Four oil lines reach the end of a stack of valve bases and must be sent back; two of them change sides on the way, which reverses the first piston. Positions are x from the centre plane and z from the mounting face; depth is from the joint face.

- The last base carries nine O-rings, 3 mm inside and 5 mm outside, and needs a flat face against them.
- Same side: ±17.5/11.2 to ±11.7/6.7.
- Crossing: 11.7/17.2 to −2.9/17.2, and −11.7/17.2 to 2.9/17.2.
- The supply at 0/23.5 ends here, closed.
- Tie rods of 6.35 mm pass at ±32/20.7 and 0/8.2. Their nuts, 11 mm across flats, press on the far face with up to 9.3 kN each.
- Two vertical 1/4 inch mounting bolts at x = ±22.2, depth 10.35 mm.
- 241 bar, coolant splash, 5,000 a year.

The crossing decides this block. Both control lines arrive and leave at 17.2 mm height, so one must pass over the other. The first runs level: a straight drilling and a slanted one that meet 14 mm deep. The second is a bridge of two slanted drillings that rise to 23.5 mm and meet 12 mm deep. At least 2.2 mm of steel stays between the two lines.

The depth also keeps the mouths small. At 14 mm the slanted 2 mm hole opens 2.9 mm long, inside the 3 mm ring. At 9 mm deep it would open 3.8 mm and undercut the seal. The same-side lines have less distance to cover, so they turn at 9 mm.

All passages start on the joint face and end inside, with no plugs. I mill the block from 11SMnPb30 bar, 22.6 mm thick, jig-drill the slants, grind the joint and zinc plate it. Rod holes are 6.75 mm.

The model, in FreeCAD:

```python
"""End block. y = 0 is the middle of its thickness: the joint face is at y = +11.3, and depth runs toward -y."""

import math

import FreeCAD as App
import Part
from FreeCAD import Vector

WIDTH, PITCH, END_THICK, DECK = 76.2, 23.4, 22.6, 28.6
EDGE = 0.4
SIDES = (1, -1)
END_Y = 1.5 * PITCH + END_THICK / 2
MOUNT_D, MOUNT_ACROSS, MOUNT_ALONG = 7.15, 44.4, 90.9
ROD_X, ROD_HIGH, ROD_LOW = 32, 20.7, 8.2
RODS = [(ROD_X, ROD_HIGH), (0, ROD_LOW), (-ROD_X, ROD_HIGH)]
ROD_HOLE = 6.75
OUTLET_Z = 11.2
GALLERY = 2.4
PASSAGE = 2.0
DRILL_POINT = 140
CONTROL_X = 11.7
DELIVERY_X = 17.5
SUPPLY_Z, CONTROL_Z, RETURN_X, RETURN_Z = 23.5, 17.2, 2.9, 6.7
CONTROL = {s: (s * CONTROL_X, CONTROL_Z) for s in SIDES}
DELIVERY = {s: (s * DELIVERY_X, OUTLET_Z) for s in SIDES}
CONTROL_BACK = {s: (s * RETURN_X, CONTROL_Z) for s in SIDES}
DELIVERY_BACK = {s: (s * CONTROL_X, RETURN_Z) for s in SIDES}
TURN_DEEP, CROSSOVER_DEEP, OVERRUN = 9, 14, 1.5
BRIDGE_X, BRIDGE_DEEP = 1, 12  # where one control line passes over the other
Y = Vector(0, 1, 0)
Z = Vector(0, 0, 1)


def drilling(at, way, d, depth, lead=0):
    """A blind hole with a drill point beyond its depth."""
    r = d / 2
    point = r / math.tan(math.radians(DRILL_POINT / 2))
    bore = Part.makeCylinder(r, depth + lead, at - way * lead, way)
    return bore.fuse(Part.makeCone(r, 0, point, at + way * depth, way))


def passage(start, end, past=0):
    """A slanted one is drilled through a jig's bush."""
    run = end - start
    way = run * (1 / run.Length)
    return drilling(start, way, PASSAGE, run.Length + past, OVERRUN)


def vee(mouths, tip):
    """Two slanted passages that cross at their ends."""
    return [passage(mouth, tip, OVERRUN / 2) for mouth in mouths]


def mounting_holes(side):
    y = side * (MOUNT_ALONG / 2 - END_Y)
    return [Part.makeCylinder(MOUNT_D / 2, DECK, Vector(s * MOUNT_ACROSS / 2, y, DECK), -Z) for s in SIDES]


def turn_back(way, first, second, depth):
    """A straight and a slanted passage that meet inside a block, and so need no closure."""
    face = -way.y * END_THICK / 2
    mouth = Vector(first[0], face, first[1])
    return [drilling(mouth, way, GALLERY, depth + OVERRUN),
            passage(Vector(second[0], face, second[1]), mouth + way * depth)]


def end_holes():
    face = END_THICK / 2
    holes = mounting_holes(-1)
    holes += [Part.makeCylinder(ROD_HOLE / 2, END_THICK, Vector(x, face, z), -Y) for x, z in RODS]
    for s in SIDES:
        holes += turn_back(-Y, DELIVERY_BACK[s], DELIVERY[s], TURN_DEEP)
    # The control lines change sides here, which reverses the first piston
    holes += turn_back(-Y, CONTROL_BACK[1], CONTROL[-1], CROSSOVER_DEEP)
    holes += vee([Vector(x, face, z) for x, z in (CONTROL_BACK[-1], CONTROL[1])],
                 Vector(BRIDGE_X, face - BRIDGE_DEEP, SUPPLY_Z))
    return holes


block = Part.makeBox(WIDTH, END_THICK, DECK, Vector(-WIDTH / 2, -END_THICK / 2, 0))
block = block.makeChamfer(EDGE, block.Edges)
for hole in end_holes():
    block = block.cut(hole)

result = block
Part.show(result)
```
